- Turns the rope rotor of a chainsaw starter back after each pull, and keeps the grip parked.
- Travel: 3.5 turns, wound tighter by the pull, with some winding left at the end.
- Torque on the rotor: at least 0.18 N·m parked, at most 0.58 N·m at full pull.
- Datum: the rotor's axis. The arbor has a radius of 13.4 mm, a wall of 2.8 mm and one gap about 7 mm wide, which must catch the inner end. It slides in axially during assembly. Inside it stands a fixed boss of up to 8.4 mm radius, which the inner end must clear as it turns.
- The outer end hangs on a fixed 3.6 mm peg, 38.5 mm from the axis.
- Room: a round case of 35.2 mm inside radius, with a lobe round the peg, 6.3 mm deep.
- Oiled and shielded from coarse dust, -30 to 70 °C.
- Yearly need: 50,000.

Several turns at a fairly even torque in a flat case call for a spiral of spring steel strip. A width of 6 mm leaves 0.3 mm in the case's depth. With a thickness of 0.5 mm and about 2.4 m of length, the torque is estimated at 0.19 to 0.33 N·m, still to be measured.

Parked, the strip lies in 16 turns between mean radii of 14.1 and 33.6 mm. Wound solid from an inside radius of 13.9 mm, it makes about 20.2 turns, so 4.2 are available for a travel of 3.5.

Both ends are annealed and bent into hooks of 2.3 mm mean radius, more than four thicknesses, so that they don't crack. The outer hook fits loosely round its peg. The inner one turns inward and drops into the arbor's gap; it reaches to 8.9 mm from the axis, 0.5 mm clear of the boss. The coil is stress-relieved and oiled.

The model, in FreeCAD:

```python
"""Rewind spring."""

import math

import FreeCAD as App
import Part
from FreeCAD import Vector

strip_t, strip_w, coil_inner_r, coil_step, coil_half_turns, hook_r, tail_l = 0.5, 6, 14.1, 0.63, 32, 2.3, 22
inner_hook = coil_inner_r - coil_step / 2 - hook_r


def spring_bends(offset):
    """The strip from its inner hook outward, as it lies with its preload."""
    z = -strip_w / 2

    def line(a, b):
        return Part.LineSegment(Vector(*a, z), Vector(*b, z)).toShape()

    def arc(a, b, c):
        return Part.Arc(Vector(*a, z), Vector(*b, z), Vector(*c, z)).toShape()

    x = inner_hook + hook_r
    start_x = inner_hook - hook_r - offset
    edges = [
        line((start_x, -2), (start_x, 0)),
        arc((start_x, 0), (inner_hook, hook_r + offset), (x + offset, 0)),
    ]

    side = -1
    for k in range(coil_half_turns):
        r = side * (coil_inner_r + k * coil_step)
        d = side * offset
        edges.append(arc((x - d, 0), (x + r, r + d), (x + 2 * r + d, 0)))
        x += 2 * r
        side = -side

    def on_hook(angle):
        a = math.radians(angle)
        r = hook_r + offset
        return x - hook_r + r * math.cos(a), -tail_l + r * math.sin(a)

    hook_end = on_hook(-185)
    a = math.radians(85)
    tip = (hook_end[0] + 2 * math.cos(a), hook_end[1] + 2 * math.sin(a))
    edges += [
        line((x + offset, 0), on_hook(0)),
        arc(on_hook(0), on_hook(-185 / 2), hook_end),
        line(hook_end, tip),
    ]
    return edges


outer = spring_bends(strip_t / 2)
inner = spring_bends(-strip_t / 2)
inner_end = Part.makeLine(inner[0].Vertexes[0].Point, outer[0].Vertexes[0].Point)
outer_end = Part.makeLine(outer[-1].Vertexes[-1].Point, inner[-1].Vertexes[-1].Point)

outline = Part.Wire(outer + [outer_end] + inner[::-1] + [inner_end])
spring = Part.Face(outline).extrude(Vector(0, 0, strip_w))

result = spring
Part.show(result)
```
